Short shaft for a robot's elbow drive: a belt pulley turns it, and it turns the wave generator of a strain wave gear. It runs at up to 4,500 rpm and carries 0.67 N m at peak.

Along the axis, from the gear's face and positive toward the pulley:
- wave generator hub, −11.5 to −3, with an 8 mm D-shaped bore and a 1.5 mm end wall; an M3 screw through that wall draws it on
- lip seal for a 10 mm track, −2 to 2, holding the gear's grease
- two ball bearings, 8 mm bore, at 2.5 to 7.5 and 16 to 21
- pulley, 8 mm bore, 21 to 30, with two M3 set screws: one on a flat, the other a quarter turn away on the round journal

The bearings are already in their housing when the shaft slides in from the gear's end. The seal follows over the gear's end. Quantity: 500 a year.

Since the shaft enters from the gear's end, only that side may be thicker than 8 mm. The 10 mm seal track is therefore also the collar that stops against the inner bearing at 2.5. From there a 7.98 mm journal runs through both bearings and the pulley, with room for retaining compound.

C45 is turned, then the seal track is hardened and ground, because the lip runs on it at 4,500 rpm. A 30° cone at the start of the track opens the lip as the seal is pushed on.

The gear's end is 8 mm with an M3 thread for the end screw. Flats 0.5 mm deep there and under the pulley carry the torque. For a plain 8 mm shaft the shear is 16 × 670 / (π × 8³) = 6.7 MPa; flat and thread raise it a little, far below what C45 bears. So the bearings' bore sets the diameter, not strength.

The part in OpenSCAD (millimetres):

```openscad
/* J3 input shaft. */

$fn = 96;
eps = 0.01;

BOND_PLAY = 0.02;
PITCH = 0.5;  // M3
SPLINE_T = 8.5;
HUB_WALL = 1.5;
BELT = 6;
SHAFT_FLAT = 0.5;
BEARING_BORE = 8;
SEAL_SHAFT = 10;
SEAL_WIDTH = 4;
SEAL_AT = -2;
REACH = 21;
DRILL_POINT = tan(20);
LEAD = 0.3;

END_SCREW = 3;  // the screw that draws a wave generator onto the end of its shaft
THREAD_DEPTH = 5.5;

inner_bearing_at = SEAL_AT + SEAL_WIDTH + 0.5;
generator_span = [-SPLINE_T - 3, -3];
pulley_width = BELT + 3;

bottom = generator_span[0] + HUB_WALL;
collar = generator_span[1] + 0.2;
top = REACH + pulley_width;


// Wave generator's seat, collar and seal track, and the journal that slides through both bearings and the pulley.
// A cone of 30 degrees leads the seal onto its track.
module input_shaft() {
    seat_r = BEARING_BORE / 2;
    seal_r = SEAL_SHAFT / 2;
    journal_r = (BEARING_BORE - BOND_PLAY) / 2;
    rotate_extrude()
        polygon([
            [0, bottom],
            [seat_r - LEAD, bottom],
            [seat_r, bottom + LEAD],
            [seat_r, collar],
            [seal_r - 0.6, collar],
            [seal_r, collar + 1],
            [seal_r, inner_bearing_at],
            [journal_r, inner_bearing_at],
            [journal_r, top - LEAD],
            [journal_r - LEAD, top],
            [0, top]
        ]);
}


// The thread in the shaft's end, with the drilled hole that goes before the tap.
module end_thread() {
    r = END_SCREW / 2;
    drill_r = (END_SCREW - PITCH) / 2;
    drill_depth = THREAD_DEPTH + 2 * PITCH;
    translate([0, 0, bottom])
        rotate_extrude()
            polygon([
                [0, -eps],
                [r, -eps],
                [r, THREAD_DEPTH],
                [drill_r, THREAD_DEPTH],
                [drill_r, drill_depth],
                [0, drill_depth + drill_r * DRILL_POINT]
            ]);
}


module flat(z0, z1) {
    translate([BEARING_BORE / 2 - SHAFT_FLAT, -6, z0])
        cube([SHAFT_FLAT + 0.1, 12, z1 - z0]);
}


difference() {
    input_shaft();
    end_thread();
    // flats for the wave generator and the pulley
    flat(bottom - 3, generator_span[1] - 0.5);
    flat(REACH + 0.5, top + 3);
}
```
